This is the foot of a floor-standing palletizing robot, 600 a year, washed down in dusty plants; it carries some 770 kg that turns above it, with 6 kNm of tilting at rest. From the waist axis (x forward) and the floor, M24 bolts stand at x −135, y ±248 and x 215, y ±205; a reducer's output sits 160 mm up, with a 100 mm pilot, twelve M12 on 220 mm driven from below, a 10 mm pin at y 110 and two O-rings, 156 and 251 mm across, while its 316 mm case turns from 168 mm up, the case's 370 mm flange from 250 mm up and the frame's deck over it from 262 mm up. A 75 mm cable tube ends at 109 mm and turns in a 100 × 10 mm seal fitted from below, a 60 mm stop sleeve at radius 272 mm, its underside at 157 mm, must be caught at the rear right (225°) with 90 kN, and two circuit boards, 90 × 140 and 90 × 110 mm, need a dry box behind with a 320 × 112 mm socket plate.

Everything above hangs on one face, so I start from the floor under the reducer. It is 46 mm thick, between the seat at 160 mm and a belly roof at 114 mm. The twelve screws and the tube's seal go in from that belly, which is therefore open at the sole.

Ductile iron, sand cast, suits a piece with a belly, a cable tunnel and a board box in one; a single core forms them. The neck rises round the reducer to 255 mm, with 11 mm of air beside the turning flange, at least 34 mm beside the case below it and 7 mm under the deck.

The base stands on four machined pads, 3 mm below the cast sole. At rest the tilting moment pulls 6,000 / 0.35 / 2 = 8.6 kN on each bolt of a pair, which M24 takes easily.

The stop's lug is cast onto neck and foot. It is 67 mm wide at the sleeve's radius and rises to 190 mm, so 33 mm of the sleeve meets it. An 8 mm weep hole empties the well outside the reducer.

The part in CadQuery (millimetres):

```python
"""Base."""

import math
import cadquery as cq

DRAFT = 1.5
STOCK = 4
LEAD_IN = 0.8
PITCH = {3: 0.5, 4: 0.7, 5: 0.8, 6: 1, 8: 1.25, 10: 1.5, 12: 1.75, 16: 2, 18: 1.5}
TAP_DRILL = {3: 2.5, 4: 3.3, 5: 4.2, 6: 5, 8: 6.8, 10: 8.5, 12: 10.2, 16: 14, 18: 16.5}
CLEAR = {3: 3.4, 4: 4.5, 5: 5.5, 6: 6.6, 8: 9, 10: 11, 12: 13.5, 16: 17.5}
BASE_REAR, BASE_FRONT, BASE_HALF, FOOT_H = -490, 320, 285, 55
BOX_FRONT, BOX_H = -180, 138
SOLE_Z, PAD_D = 3, 68  # the base stands on four machined pads
NECK_R, NECK_H, WAIST_SEAT_Z = 230, 255, 160
FLOOR_BOLTS = [(x, side * y) for x, y in ((-135, 248), (215, 205)) for side in (-1, 1)]  # M24
LID_X, LID_W, LID_L = -343, 146, 536
PLUG_X, PLUG_Z, PLUG_W, PLUG_H = -457, 70, 320, 112
BELLY_D, BELLY_Z, BELLY_PCD = 440, 10, 420
BOARD_Z = 36
MEASURE_Y, MEASURE_SIZE = -160, (90, 140)
BRAKE_Y, BRAKE_SIZE = 165, (90, 110)
BOARD_MARGIN, BATTERY_Y, BATTERY_SPAN = 8, -62, 74
TUBE_D = 78
TUBE_SEAL_H = 10
TUBE_SEAL_Z = 116
DRAIN_ANGLE, DRAIN_Z, DRAIN_D, WEEP_ANGLE = 60, 135, 18, 120  # the drain reaches down to the seal
BELLY_ROOF, HARNESS_CLAMP, HARNESS_FOOT = 114, cq.Vector(-165, 0, 66), (48, 32, 6)  # the foot's screws, underside and thickness
STOP_BLOCK_ANGLES, STOP_BLOCK_STEP = (24, 39, 54), 15
LIFTING_LUG, LABEL_HOLES = (-225, 117), [(-341, 83), (-406, 33)]
LIFTING_Y, LIFTING_FACE, LIFTING_THREAD = 279, 38, 25  # for M12 swivel hoist rings with a shank of 21, which may be pulled sideways
STOP_R = 272
STOP_ANGLE = 45
STOP_LUG_HALF, STOP_LUG_Z = 7, 190  # degrees, and its top
SETTING_D = 8
SETTING_X = 212
CARRIER_PCD = 220
GEAR_PILOT_D = 100
CARRIER_BOLTS = 12
DIAMOND_D, DIAMOND_SHANK = 10, 13
X, Y, Z = cq.Vector(1, 0, 0), cq.Vector(0, 1, 0), cq.Vector(0, 0, 1)


def facing(at, up):
    """The plane through a point that looks along up; its x is the piece's x where that can be."""
    return cq.Plane(at, X if abs(up.x) < 1e-6 else Z.cross(up), up)


def polar(angle):
    """The level direction at an angle from x."""
    return cq.Vector(math.cos(math.radians(angle)), math.sin(math.radians(angle)), 0)


def ring(z, pcd, count):
    """Points of a bolt circle, which straddles the x axis."""
    return [polar((180 + 360 * k) / count) * (pcd / 2) + Z * z for k in range(count)]


def outline(corners, inset=0.0):
    """A closed wire through (x, y, radius) corners, drawn in by inset."""
    points = [cq.Vector(x, y, 0) for x, y, _ in corners]
    sense = math.copysign(1, sum(a.cross(b).z for a, b in zip(points, points[1:] + points[:1])))
    bends = []
    for k, (_, _, radius) in enumerate(corners):
        here = points[k]
        if not radius:
            bends.append([here])
            continue
        back, on = (points[k - 1] - here).normalized(), (points[(k + 1) % len(points)] - here).normalized()
        half = back.getAngle(on) / 2
        centre = here + (back + on).normalized() * (radius / math.sin(half))
        size = radius - inset * sense * math.copysign(1, on.cross(back).z)
        touch = [here + back * (radius / math.tan(half)), here, here + on * (radius / math.tan(half))]
        bends.append([centre + (p - centre).normalized() * size for p in touch])
    lines = [cq.Edge.makeLine(a[-1], b[0]) for a, b in zip(bends, bends[1:] + bends[:1])]
    arcs = [cq.Edge.makeThreePointArc(*bend) for bend in bends if len(bend) > 1]
    return cq.Wire.assembleEdges(lines + arcs)


def oblong(x0, x1, y0, y1, radius=0):
    return [(x0, y0, radius), (x1, y0, radius), (x1, y1, radius), (x0, y1, radius)]


def swung(corners, angle):
    """Corners turned about the origin."""
    c, s = math.cos(math.radians(angle)), math.sin(math.radians(angle))
    return [(x * c - y * s, x * s + y * c, radius) for x, y, radius in corners]


def slot(x, y, length, width):
    """Corners of a round-ended window."""
    return oblong(x - length / 2, x + length / 2, y - width / 2, y + width / 2, width / 2 - 1)


def slab(z, corners, height, edge=0, draft=DRAFT):
    """An outline drawn from a level with draft, its top edge rounded."""
    inset = abs(height) * math.tan(math.radians(draft))
    far = outline(corners, inset).moved(cq.Location(cq.Vector(0, 0, height)))
    solid = cq.Workplane(obj=cq.Solid.makeLoft([outline(corners), far], True))
    if edge:
        solid = solid.faces(">Z").edges().fillet(edge)
    return solid.translate((0, 0, z))


def turned(profile, at=(0, 0, 0), up=Z):
    """A solid of revolution from (radius, height) points; a third number rounds that corner."""
    section = outline([(*p, 0)[:3] for p in profile]).moved(cq.Location(cq.Plane.named("XZ")))
    solid = cq.Workplane("XZ").add(section).toPending().revolve(360, (0, 0, 0), (0, 1, 0))
    return cq.Workplane(obj=solid.val().moved(cq.Location(facing(at, up))))


def boss(at, up, d, height, edge=0, draft=DRAFT):
    """A cast boss, d across at its root."""
    return turned([(0, 0), (d / 2, 0), (d / 2 - height * math.tan(math.radians(draft)), height, edge), (0, height)], at, up)


def brick(x0, x1, y0, y1, z0, z1, radius):
    block = cq.Workplane().box(x1 - x0, y1 - y0, z1 - z0, centered=False)
    return block.edges("|Z").fillet(radius).translate((x0, y0, z0))


def together(parts):
    return cq.Workplane().newObject([part.val() for part in parts])


class Cut:
    """A machined feature, at one or more spots on a finished face.

    face, spot: an open or a sunk face; depth is the stock above it. pocket: a milled round.
    channel: a face between two walls. seat: bored H7, with a lead-in.
    drill, ream, tap: through if depth is negative. sink: a counterbore."""

    def __init__(self, name, kind, up, spots, d, depth):
        self.name = name
        self.kind = kind
        self.up = up
        self.spots = spots
        self.d = d  # or the two sides of an oblong face
        self.depth = depth


def cutter(cut, at):
    """The room that a machined feature takes."""
    face = cq.Workplane(facing(at, cut.up))
    if isinstance(cut.d, tuple):
        return face.rect(*cut.d).extrude(cut.depth + 1)
    r, depth = cut.d / 2, abs(cut.depth)
    if cut.kind in ("face", "spot"):
        return face.circle(r).extrude(depth + 1)
    if cut.kind == "seat":
        return turned([(0, 0), (r + LEAD_IN, 0), (r, -LEAD_IN), (r, -depth), (0, -depth)], at, cut.up)
    if cut.kind in ("pocket", "sink") or cut.depth < 0:
        return face.circle(r).extrude(-depth)
    if cut.kind == "tap":
        core, end = TAP_DRILL[cut.d] / 2, depth + 3 * PITCH[cut.d]
    else:
        core, end = r - 0.1, depth + 2
    tip = end + core * math.tan(math.radians(31))
    return turned([(0, 0), (r, 0), (r, -depth), (core, -depth), (core, -end), (0, -tip)], at, cut.up)


def blend(body, feature, radius):
    """Adds a feature and fillets the seam that it makes."""
    old = cq.Compound.makeCompound([*body.edges().vals(), *feature.edges().vals()])
    seam = body.union(feature).edges().filter(
        lambda e: cq.Vertex.makeVertex(*e.positionAt(0.5).toTuple()).distance(old) > 1e-3)
    return seam.fillet(radius)


def board_holes(size):
    return [(u * (size[0] / 2 - BOARD_MARGIN), v * (size[1] / 2 - BOARD_MARGIN)) for u in (-1, 1) for v in (-1, 1)]


LID_BOLTS = [(u * (LID_W / 2 - 9), v * (LID_L / 2 - 10) / 3) for u in (-1, 1) for v in (-3, -1, 1, 3)]
PLUG_BOLTS = [(u * (PLUG_W / 2 - 10), v * (PLUG_H / 2 - 9)) for u in (-1, 0, 1) for v in (-1, 1)]
BOARD_POSTS = [(LID_X + x, at + y, BOARD_Z) for at, size in ((MEASURE_Y, MEASURE_SIZE), (BRAKE_Y, BRAKE_SIZE)) for x, y in board_holes(size)]
BATTERY_POSTS = [(LID_X + u * BATTERY_SPAN / 2, BATTERY_Y, BOARD_Z) for u in (-1, 1)]
EARTH_POST = (LID_X - 37, 70, BOARD_Z)
POSTS = [*BOARD_POSTS, *BATTERY_POSTS, EARTH_POST]
HARNESS_POSTS = [HARNESS_CLAMP + cq.Vector(0, v * HARNESS_FOOT[0], sum(HARNESS_FOOT[1:])) for v in (-1, 1)]
DRAIN_WAY, WEEP_WAY = polar(DRAIN_ANGLE), polar(WEEP_ANGLE)
DRAIN = DRAIN_WAY * (NECK_R + 4) + Z * DRAIN_Z
LIFTING_POINTS = [(cq.Vector(LIFTING_LUG[0], v * LIFTING_Y, LIFTING_LUG[1]), Y * v) for v in (-1, 1)]
WAIST_BOLT_Z, WAIST_PIN = WAIST_SEAT_Z - 36, cq.Vector(0, CARRIER_PCD / 2, WAIST_SEAT_Z)
WAIST_BOLTS = ring(WAIST_BOLT_Z, CARRIER_PCD, CARRIER_BOLTS)
BASE_CUTS = [
    Cut("foot pads", "spot", -Z, [(x, y, 0) for x, y in FLOOR_BOLTS], PAD_D + 6, STOCK),
    Cut("belly cover recess", "pocket", -Z, [(0, 0, SOLE_Z)], BELLY_D + 4, BELLY_Z - SOLE_Z),
    Cut("belly cover threads", "tap", -Z, ring(BELLY_Z, BELLY_PCD, 6), 6, 13),
    Cut("guide sleeve seats", "seat", -Z, [(-135, y, 0) for y in (-248, 248)], 45, 12),
    Cut("waist bolt faces", "sink", -Z, [p - Z * 11 for p in WAIST_BOLTS], 24, 11),
    Cut("waist bolt holes", "drill", -Z, WAIST_BOLTS, CLEAR[12], -41),
    Cut("tube seal seat", "seat", -Z, [Z * BELLY_ROOF], GEAR_PILOT_D, TUBE_SEAL_Z + TUBE_SEAL_H - BELLY_ROOF),
    Cut("harness posts", "sink", -Z, [p - Z * 3 for p in HARNESS_POSTS], 24, 3),
    Cut("harness clamp threads", "tap", -Z, HARNESS_POSTS, 6, 16),
    Cut("floor bolt holes", "pocket", -Z, [(x, y, 0) for x, y in FLOOR_BOLTS], 28, FOOT_H),
    Cut("waist seat", "spot", Z, [(0, 0, WAIST_SEAT_Z)], 290, STOCK),
    Cut("carrier pilot", "seat", Z, [(0, 0, WAIST_SEAT_Z)], GEAR_PILOT_D, 6),
    Cut("setting hole", "ream", Z, [(SETTING_X, 0, NECK_H)], SETTING_D, 16),
    Cut("diamond pin hole", "ream", Z, [WAIST_PIN], DIAMOND_D, DIAMOND_SHANK),
    Cut("lid seat", "face", Z, [(LID_X - 4, 0, BOX_H)], (LID_W + 10, LID_L + 10), STOCK),
    Cut("lid threads", "tap", Z, [(LID_X + x, y, BOX_H) for x, y in LID_BOLTS], 6, 13),
    Cut("floor bolt faces", "spot", Z, [(x, y, FOOT_H - 3) for x, y in FLOOR_BOLTS], 52, 3),
    Cut("board posts", "sink", Z, [(x, y, z + 3) for x, y, z in POSTS], 24, 3),
    Cut("board threads", "tap", Z, BOARD_POSTS + BATTERY_POSTS, 4, 10),
    Cut("earth thread", "tap", Z, [EARTH_POST], 5, 13),
    Cut("oil drain", "drill", DRAIN_WAY, [DRAIN], TAP_DRILL[DRAIN_D], TUBE_D / 2 - NECK_R),
    Cut("drain thread", "tap", DRAIN_WAY, [DRAIN], DRAIN_D, 14),
    Cut("weep hole of the well", "drill", WEEP_WAY, [WEEP_WAY * (NECK_R + 3) + Z * 157], 8, -55),
    *(Cut("stop block thread", "tap", way, [way * (NECK_R + 2) + Z * 228], 12, 18)
      for way in (polar(v * a) for v in (-1, 1) for a in STOP_BLOCK_ANGLES)),
    *(Cut("hoist ring face", "spot", up, [at], LIFTING_FACE, STOCK) for at, up in LIFTING_POINTS),
    *(Cut("hoist ring thread", "tap", up, [at], 12, LIFTING_THREAD) for at, up in LIFTING_POINTS),
    Cut("label threads", "tap", -Y, [(x, -BASE_HALF, z) for x, z in LABEL_HOLES], 6, 10),
    Cut("plug plate seat", "channel", -X, [(PLUG_X, 0, PLUG_Z)], (PLUG_W + 6, BOX_H), STOCK),
    Cut("plug plate threads", "tap", -X, [(PLUG_X, y, PLUG_Z + z) for y, z in PLUG_BOLTS], 6, 13),
]


def base_body():
    foot = [(BOX_FRONT - 60, -BASE_HALF + 1, 20), (205, -BASE_HALF + 1, 70), (BASE_FRONT, -170, 70),
            (BASE_FRONT, 170, 70), (205, BASE_HALF - 1, 70), (BOX_FRONT - 60, BASE_HALF - 1, 20)]
    body = slab(SOLE_Z, foot, FOOT_H - SOLE_Z, 7)
    body = body.union(together([boss((x, y, SOLE_Z), -Z, PAD_D, SOLE_Z + STOCK, draft=5) for x, y in FLOOR_BOLTS]))
    body = blend(body, slab(SOLE_Z, oblong(BASE_REAR, BOX_FRONT, -BASE_HALF, BASE_HALF, 22), BOX_H - 3 - SOLE_Z, 10), 14)
    body = body.union(slab(BOX_H - 8, oblong(LID_X - LID_W / 2, LID_X + LID_W / 2, -LID_L / 2, LID_L / 2, 8), 8 + STOCK))
    neck = turned([(0, 40), (NECK_R + 22, 40), (NECK_R + 3, 130, 80), (NECK_R - 1, NECK_H, 6), (0, NECK_H)])
    body = blend(body, neck, 10)
    flank = math.tan(math.radians(STOP_LUG_HALF))
    lug = [(x, v * x * flank, 6) for v in (-1, 1) for x in (NECK_R - 10, STOP_R + 34)[::-v]]
    body = body.union(slab(STOP_LUG_Z, swung(lug, STOP_ANGLE + 180), FOOT_H - 5 - STOP_LUG_Z, draft=-DRAFT))
    for v in (-1, 1):
        body = body.union(slab(LIFTING_LUG[1], slot(LIFTING_LUG[0], v * (BASE_HALF - 18), 56, 29), 28, 9))
        notches = []
        for angle in (STOP_BLOCK_ANGLES[0] - STOP_BLOCK_STEP, *STOP_BLOCK_ANGLES):  # notches that key the stop blocks
            notch = swung(oblong(NECK_R - 9, NECK_R + 15, -9, 9, 4), v * (angle + STOP_BLOCK_STEP / 2))
            notches.append(slab(NECK_H + 1, notch, -50))
        body = body.cut(together(notches))
    return body


def base_rooms():
    """The well for the reducer; and the belly, cable tunnel and board box."""
    well = turned([(0, WAIST_SEAT_Z + STOCK), (138, WAIST_SEAT_Z + STOCK), (141, 152, 4), (192, 152, 10), (196, NECK_H + 1), (0, NECK_H + 1)])
    belly = turned([(0, -STOCK), (198, -STOCK), (198, 32, 4), (215, 36, 10), (200, BELLY_ROOF, 20), (44, BELLY_ROOF), (44, WAIST_SEAT_Z + STOCK), (0, WAIST_SEAT_Z + STOCK)])
    tunnel = cq.Workplane("YZ", origin=(-270, 0, 64)).rect(120, 72).extrude(110).edges("|X").fillet(15)
    half = [(-432, 194, 12), (BASE_REAR + 28, 194, 14), (BASE_REAR + 28, 262, 14), (-204, 262, 14), (-204, 142, 30), (-256, 50, 60)]
    corners = [*half, *((x, -y, r) for x, y, r in reversed(half))]
    box = (
        cq.Workplane().add(outline(corners)).toPending().extrude(88)
        .faces("|Z").edges().fillet(10)
        .translate((0, 0, 24))
    )
    plug = cq.Workplane("YZ", origin=(PLUG_X - STOCK, 0, PLUG_Z)).rect(276, 72).extrude(45 + STOCK).edges("|X").fillet(10)
    room = (
        belly.union(tunnel)
        .union(box)
        .union(brick(LID_X - 54, LID_X + 54, -246, 246, 100, BOX_H + STOCK, 12))
        .union(plug)
        .union(brick(PLUG_X - 50, PLUG_X - STOCK, -170, 170, SOLE_Z, BOX_H + STOCK, 6))
        .cut(together([boss((x, y, 23), Z, 20, BOARD_Z - 21, draft=16) for x, y, _ in POSTS]))
        .cut(together([boss((p.x, p.y, BELLY_ROOF + 1), -Z, 23, BELLY_ROOF + 3 - p.z, draft=8) for p in HARNESS_POSTS]))
        .cut(together([boss(at, -up, 36, LIFTING_THREAD + 16, 6) for at, up in LIFTING_POINTS]))  # keeps those threads blind
    )
    return well, room


base = base_body()
for space in base_rooms():
    base = base.cut(space)
for cut in BASE_CUTS:
    base = base.cut(together([cutter(cut, at) for at in cut.spots]))

result = base
```
